- A white sheet cowl is made of an upper and a lower band, with a slit of 15 mm between them. This part sits behind the slit, so that it reads as a dark line and screens the inside.
- Datum: the fold line between the bands. The upper band's edge is 14 mm above it, the lower band's 1 mm below.
- The part is carried by the flat inner face of the upper band, 2 mm sheet.
- Free length on that face: 436 mm at each front half, 415 mm at each flank.
- The lower band comes up from below at assembly and mustn't strike it.
- No load but a pushing finger; dust and splashes.
- Four positions on a machine, 80 pieces a year, preferably all alike.

All that is asked is a dark, flat strip behind the slit. Black acrylic, 3 mm thick and laser-cut, gives the colour right through and leaves clean edges without paint.

The shortest place is the flank, with 415 mm. At 390 mm long the strip fits there and at the front, so one piece serves all four positions.

Its height is 42 mm. About 31 mm of that lies against the upper band as a surface for glue, which avoids screw heads on the white cowl. The other 11 mm hang down behind the slit. That leaves about 4 mm open above the lower band, so the band can come up without touching. The slit is screened by this, but not sealed.

3 mm corner radii keep the brittle sheet from chipping.

CAD program (CadQuery, mm):

```python
"""Cowl window. The origin is the middle of its rear face, 24 mm above the fold line; X runs along the fold, Y up the band, and the face at z = 3 is glued to the upper band."""

import cadquery as cq

WINDOW_T = 3

result = cq.Workplane("XY").rect(390, 42).extrude(WINDOW_T).edges("|Z").fillet(3)
```
